Design the rim behind the battery hatch of a drone's thin-walled body. The opening in the 1.0 mm shell is 275 mm long, with 12 mm corners, and goes right over the top; its side edges rise 30 mm from front to rear. They lie 39 mm below the body's top at the front and 60 mm at the rear, where the body is 129 and 190 mm wide. Measured from the opening's front edge, two captive M3 hatch knobs sit 17 mm back and 58 mm each side of the centre, square to the skin. Their thread runs from 6 to 10 mm below the outer skin. At the rear, a hatch tongue 24 mm wide hooks 7 mm under the rim, with its upper face 2.6 mm below the outer skin. Battery packs 210 mm long and 90 mm wide lift out through the opening. Air at top speed pulls on the hatch with about 30 N. The yearly need is 120.

This rim has to follow a doubly curved shell, carry the flush hatch and hold two threads. Sintered PA12 gives that curve and the bosses in one piece without a tool.

The rim is 1.2 mm thick. It laps 6 mm behind the shell, where it is bonded, and shows a 6 mm ledge along the sides. The front ledge is 30 mm deep to make room for the knobs' 9 mm bosses, and the rear one 16 mm for the tongue. That leaves a clear length of 229 mm for the 210 mm packs.

Each boss takes a brass insert from behind, below a 3.4 mm hole. Tightening the knob draws the 4 mm insert against that shoulder, so it can't pull out upward. The rim's underside lies 2.3 mm below the outer skin, which gives the tongue 0.3 mm of play.

The part in CadQuery (millimetres):

```python
"""Front sill: the rim behind the battery hatch. x points to the left, y aft, z up from the ground; the opening's front edge lies at y = -345."""

import math
import cadquery as cq

BOND = 0.1
BODY_ROWS = [(-455, 33, 208, 274, 241, 2, 2), (-410, 52, 197, 297, 243, 2.1, 2.2), (-340, 73, 187, 323, 246, 2.2, 2.5), (-260, 88, 181, 346, 250, 2.3, 2.8),
             (-170, 97, 177, 362, 254, 2.45, 3), (-60, 101, 174, 373, 258, 2.7, 3), (60, 101, 173, 374, 260, 2.8, 3), (200, 95, 175, 360, 259, 2.6, 3),
             (350, 82, 181, 335, 255, 2.3, 2.8), (500, 66, 190, 310, 249, 2.1, 2.5), (650, 48, 200, 286, 243, 2, 2.2), (800, 32, 211, 265, 238, 2, 2),
             (920, 19, 220, 251, 235, 2, 2), (1003, 9, 226, 242, 234, 2, 2)]
SHELL = 1.0
SEAM_DRAFT = 0.035  # the halves meet at a slight crease
SILL = 1.2
SILL_LAP = 6
OPENING_R = 12
FRONT_HATCH = (-345, -70, 282, 312, 1, 30, 16)
FRONT_KNOBS = [(-328, 42), (-328, 138)]
KNOB_LENGTH, KNOB_WAIST = 10, (2.2, 6)  # captive: the waist, so thick and so long, turns in the hatch's tapped hole


def cos(angle):
    return math.cos(math.radians(angle))


def sin(angle):
    return math.sin(math.radians(angle))


def between(rows, x):
    """The row at x, on smooth curves through the given rows."""
    k = max([0] + [i for i in range(len(rows) - 1) if rows[i][0] <= x])

    def slopes(i):
        a, b, c = rows[max(i - 1, 0)], rows[i], rows[min(i + 1, len(rows) - 1)]
        if a is b or b is c:
            return [(q - p) / (c[0] - a[0]) for p, q in zip(a, c)]
        u, v = b[0] - a[0], c[0] - b[0]
        return [((q - p) / u * v + (r - q) / v * u) / (u + v) for p, q, r in zip(a, b, c)]

    h = rows[k + 1][0] - rows[k][0]
    t = (x - rows[k][0]) / h
    return [(1 + 2 * t) * (1 - t) ** 2 * a + t * (1 - t) ** 2 * h * p + t * t * (3 - 2 * t) * b + t * t * (t - 1) * h * q
            for a, b, p, q in zip(rows[k], rows[k + 1], slopes(k), slopes(k + 1))][1:]


def hull(y, angle):
    """A point of the body's outside."""
    half, belly, top, middle, above, below = between(BODY_ROWS, y)
    n, rise = (above, top - middle) if sin(angle) > 0 else (below, middle - belly)
    full = (abs(cos(angle)) ** n + abs(sin(angle)) ** n) ** (-1 / n)
    across = cos(angle) * full
    return cq.Vector(half * across, y, middle + rise * sin(angle) * full * (1 - SEAM_DRAFT * abs(across)))


def hull_normal(y, angle):
    return (hull(y + 1, angle) - hull(y - 1, angle)).cross(hull(y, angle + 0.1) - hull(y, angle - 0.1)).normalized()


def on_hull(y, angle):
    """A place on the body's outside, with z pointing out."""
    normal = hull_normal(y, angle)
    return cq.Plane(origin=hull(y, angle), xDir=normal.cross(cq.Vector(0, 1, 0)), normal=normal)


def hull_line(y, inset=0):
    """The left half of the body's section from belly to top, so far under the outside."""
    points = []
    for angle in (-90 + 11.25 * k for k in range(17)):
        n = hull_normal(y, angle)
        p = hull(y, angle) - cq.Vector(n.x, 0, n.z) * (inset / (1 - n.y ** 2))
        points.append(cq.Vector(0 if abs(angle) == 90 else p.x, y, p.z))
    half, belly, top, middle, *_ = between(BODY_ROWS, y)
    ends = [cq.Vector(1, 0, SEAM_DRAFT * (middle - belly) / half) * points[1].x,
            cq.Vector(-1, 0, SEAM_DRAFT * (top - middle) / half) * points[-2].x]
    return cq.Edge.makeSpline(points, tangents=ends, parameters=list(range(len(points))), scale=False)


def hull_section(y, inset=0):
    left = hull_line(y, inset)
    return cq.Wire.assembleEdges([left, left.mirror("YZ")])


def stations(first, last, step=25):
    count = max(round((last - first) / step), 3)
    return [first + (last - first) * k / count for k in range(count + 1)]


def hull_solid(first, last, inset=0):
    return cq.Workplane(obj=cq.Solid.makeLoft([hull_section(y, inset) for y in stations(first, last)]))


def rod(place, d, start, end):
    return cq.Workplane(place).workplane(offset=start).circle(d / 2).extrude(end - start)


INSERT = {3: (4, 4), 4: (5, 6)}  # heat-set inserts: outside diameter and length


def across(spec, grow=0, ledges=False):
    """An opening in the body, right across it, made larger by grow; with ledges, the clear way through its sill."""
    y0, y1, z0, z1, way, front, rear = spec
    ends = (y0 + front, y1 - rear) if ledges else (y0 - grow, y1 + grow)
    edge = [(y, z0 + (z1 - z0) * (y - y0) / (y1 - y0) - way * grow) for y in ends]
    return (
        cq.Workplane("YZ", origin=(-120, 0, 0))
        .polyline([*edge, (ends[1], 270 + way * 150), (ends[0], 270 + way * 150)])
        .close()
        .extrude(240)
        .edges("|X")
        .fillet(OPENING_R + grow)
    )


spec = FRONT_HATCH
knobs = FRONT_KNOBS

rim = (
    hull_solid(spec[0] - 10, spec[1] + 10, SHELL + BOND)
    .intersect(across(spec, SILL_LAP))
    .cut(hull_solid(spec[0] - 10, spec[1] + 10, SHELL + BOND + SILL))
    .cut(across(spec, -SILL_LAP, ledges=True))
)
for at in knobs:
    place = on_hull(*at)
    rim = (
        rim.union(rod(place, 9, -1.8, -KNOB_LENGTH))
        .cut(rod(place, 3.4, 1, -KNOB_LENGTH))
        .cut(rod(place, INSERT[3][0], -KNOB_WAIST[1], -KNOB_LENGTH - 1))
    )

result = rim
```
